It carries a drone's motor on the end of an arm and roofs the pod below. Datum: motor axis x = 0, arm axis z = 0, x outwards.

- Arm: 40 mm tube ending at x = -30, with a 4.2 mm hole on top at x = -49 to clock it.
- A separate cap closes on the arm from below: M4 at x = -60 and -37, y = ±27, gap to z = 0.75.
- Motor: 88 mm base at z = 34; four M4 on a 44 mm circle, at 45°; 13 mm lead hole at y = -35.5. A 90 mm rotor turns above z = 40.5.
- Speed controller, x = -11 to 43, flat against z = 29; M3 at (-2, 21.5) and (34, -21.5). It needs cooling air from above.
- Pod posts: M3 at x = -20 and 12, y = ±27.
- Pod rim at z = 29: (59, ±29), (37, ±48), (-46, ±48), (-70, ±39).
- Load: 225 N upwards. 2,000 a year.

A deck, a tube seat and many bosses in one piece suit die casting in A380, and 2,000 a year repay the die. Walls draft by 2°.

The 5 mm deck follows the pod's rim. Under it a saddle grips the arm from x = -80 to -30; its drafted walls are 2.5 mm thick at the split and 4.5 mm under the deck. Two pockets lighten it, and the rib between them carries a cast peg for the arm's hole. The screw bosses widen from a radius of 4 mm at the split to 4.5 mm at z = 30, a draft of 1°. With a top radius of 4.7 mm, the two at x = -60 would end 0.18 mm proud of the taller pocket's wall, and that ledge would catch the die's core; at 4.5 mm their ends sink into the wall. Behind the motor a hump rises to z = 44, deepening the saddle where the arm's bending enters; it stays 2 mm clear of the rotor.

About the inner row of saddle screws, 225 N gives 13.5 N m. Over the 23 mm to the outer row that is 290 N a screw, easy for M4 threads 11.5 mm deep.

The motor's screws are countersunk from below, so the controller lies flat. Two air slots open at x = 50, beyond both motor and controller. Every machined hole is reached from below, in one set-up.

The part in FreeCAD (millimetres):

```python
"""Motor mount. A deck for the motor, a hump over the arm's end, and under them a ribbed saddle with its peg."""

import math
import FreeCAD as App
import Part
from FreeCAD import Vector

CLEAR = {3: 3.4, 4: 4.5, 5: 5.5}  # clearance holes, ISO 273 medium
SINK = {3: 6.8, 4: 9}  # countersinks for ISO 10642
ARM_D, ARM_WALL, ARM_TIP = 40, 1.2, 30
CLAMP_GAP = 1.5
PEG_AT = 49
PEG_D = 4
DECK_Z = 29
DECK_THICK = 5
POD_BOTTOM = -28
POD_RINGS = [
    (POD_BOTTOM, [(14, 14), (6, 22), (-34, 22), (-42, 14)]),
    (POD_BOTTOM, [(31, 22), (20, 39), (-42, 39), (-53, 32)]),
    (-12, [(45, 26), (30, 45), (-46, 45), (-68, 37)]),
    (8, [(58, 28), (36, 47), (-46, 47), (-69, 38)]),
    (DECK_Z, [(59, 29), (37, 48), (-46, 48), (-70, 39)])]
DECK_R = 18
SADDLE_END = -80
SADDLE_WIDTH = 54
SADDLE_WALL = 3.5
SADDLE_RIB = 3
HUMP_END, HUMP_TOP, CAST_DRAFT = -47, 44, 2
SADDLE_SCREWS = [(x, y) for x in (-60, -37) for y in (-27, 27)]
BOSS_D = 9
BOSS_TAP = 11.5
POD_POSTS = [(x, y) for x in (-20, 12) for y in (-27, 27)]
ESC_SCREWS = [(-2, 21.5), (34, -21.5)]
AIR_INLET = (17, 7)
AIR_INLET_AT = (50, 11)
PHASE_AT = (0, -35.5)
PHASE_HOLE = 13
MOTOR_PCD = 44


def on_circle(d, count=4, start=45):
    return [(d / 2 * math.cos(a), d / 2 * math.sin(a)) for k in range(count) for a in [math.radians(start + 360 * k / count)]]


def arc_centres(points, radius):
    """The centres of the corner rounds of a convex, counterclockwise polygon."""
    points = [Vector(x, y, 0) for x, y in points]
    centres = []
    for i, corner in enumerate(points):
        u = (corner - points[i - 1]).normalize()
        v = (points[(i + 1) % len(points)] - corner).normalize()
        centres.append(corner + (v - u) * (radius / u.cross(v).z))
    return centres


def outline(centres, radius, z):
    """A closed wire of arcs about the centres and the lines tangent to them."""
    arcs = []
    for i, c in enumerate(centres):
        before, after = c - centres[i - 1], centres[(i + 1) % len(centres)] - c
        start = math.degrees(math.atan2(before.y, before.x)) - 90
        end = math.degrees(math.atan2(after.y, after.x)) - 90
        arcs.append(Part.makeCircle(radius, Vector(c.x, c.y, z), Vector(0, 0, 1), start, start + (end - start) % 360))
    edges = []
    for arc, following in zip(arcs, arcs[1:] + arcs[:1]):
        edges += [arc, Part.makeLine(arc.valueAt(arc.LastParameter), following.valueAt(following.FirstParameter))]
    return Part.Wire(edges)


def drilled(d, depth, tap, tap_depth):
    """The room of a blind hole from z = 0 up, with the drill's point and its thread at the major diameter."""
    return Part.makeCylinder(tap / 2, tap_depth).multiFuse([
        Part.makeCylinder(d / 2, depth),
        Part.makeCone(d / 2, 0, 0.3 * d, Vector(0, 0, depth))]).removeSplitter()


def pod_corners(half):
    return [*[(x, -y) for x, y in half[::-1]], *half]


def drafted(centres, corner, z, height, radius=0, draft=CAST_DRAFT):
    """Rises or sinks from its outline at z, narrowing by the die's draft."""
    inset = abs(height) * math.tan(math.radians(draft))
    s = Part.makeLoft([outline(centres, corner, z), outline(centres, corner - inset, z + height)], True, True)
    if radius:
        s = s.makeFillet(radius, [e for e in s.Edges if e.CenterOfMass.z > z + height - 0.01])
    return s


def patch(x0, x1, width, radius):
    return arc_centres([(x0, -width / 2), (x1, -width / 2), (x1, width / 2), (x0, width / 2)], radius)


def along_arm(d, x0, x1):
    return Part.makeCylinder(d / 2, x1 - x0, Vector(x0, 0, 0), Vector(1, 0, 0))


machined = True

split_z, inside = CLAMP_GAP / 2, SADDLE_WIDTH - 2 * SADDLE_WALL
pockets = [(SADDLE_END + SADDLE_WALL, -PEG_AT - SADDLE_RIB / 2, HUMP_TOP - SADDLE_WALL), (-PEG_AT + SADDLE_RIB / 2, -ARM_TIP - SADDLE_WALL, DECK_Z)]

deck = drafted(arc_centres(pod_corners(POD_RINGS[-1][1]), DECK_R), DECK_R, DECK_Z, DECK_THICK)
hump = drafted(patch(SADDLE_END, HUMP_END, SADDLE_WIDTH, 6), 6, DECK_Z, HUMP_TOP - DECK_Z, 4)
saddle = drafted(patch(SADDLE_END, -ARM_TIP, SADDLE_WIDTH, 6), 6, DECK_Z, split_z - DECK_Z)
p = deck.fuse(hump).fuse(saddle).removeSplitter()
for x0, x1, roof in pockets:
    p = p.cut(drafted(patch(x0, x1, inside, 3), 3, split_z, roof - split_z, 1))

# any wider on top, and a ledge in the taller pocket catches the core
bosses = [Part.makeCone(BOSS_D / 2 - 0.5, BOSS_D / 2, DECK_Z - split_z + 1, Vector(x, y, split_z)) for x, y in SADDLE_SCREWS]
p = p.multiFuse(bosses).removeSplitter()
p = p.cut(along_arm(ARM_D, SADDLE_END - 1, -ARM_TIP + 1))

peg_height = ARM_WALL + 1.5
peg = Part.makeCone(PEG_D / 2 - 0.3, PEG_D / 2, peg_height, Vector(-PEG_AT, 0, ARM_D / 2 + 1 - peg_height))
p = p.fuse(peg).removeSplitter()

p = p.cut(Part.makeCone(PHASE_HOLE / 2, PHASE_HOLE / 2 + 0.4, DECK_THICK, Vector(*PHASE_AT, DECK_Z)))
length, width = AIR_INLET
for side in (-1, 1):
    x, y = AIR_INLET_AT[0], side * AIR_INLET_AT[1]
    ends = [Vector(x, y - (length - width) / 2, 0), Vector(x, y + (length - width) / 2, 0)]
    p = p.cut(drafted(ends, width / 2, DECK_Z + DECK_THICK, -DECK_THICK, draft=2 * CAST_DRAFT))

if machined:
    for x, y in SADDLE_SCREWS:
        p = p.cut(drilled(3.3, BOSS_TAP + 3, 4, BOSS_TAP).translated(Vector(x, y, split_z)))
    for x, y in on_circle(MOTOR_PCD):
        at = Vector(x, y, DECK_Z)
        hole = Part.makeCylinder(CLEAR[4] / 2, DECK_THICK, at)
        sink = Part.makeCone(SINK[4] / 2, 0, SINK[4] / 2, at)
        p = p.cut(hole.fuse(sink))
    for x, y in POD_POSTS + ESC_SCREWS:
        p = p.cut(Part.makeCylinder(1.5, DECK_THICK, Vector(x, y, DECK_Z)))

result = p.removeSplitter()
Part.show(result)
```
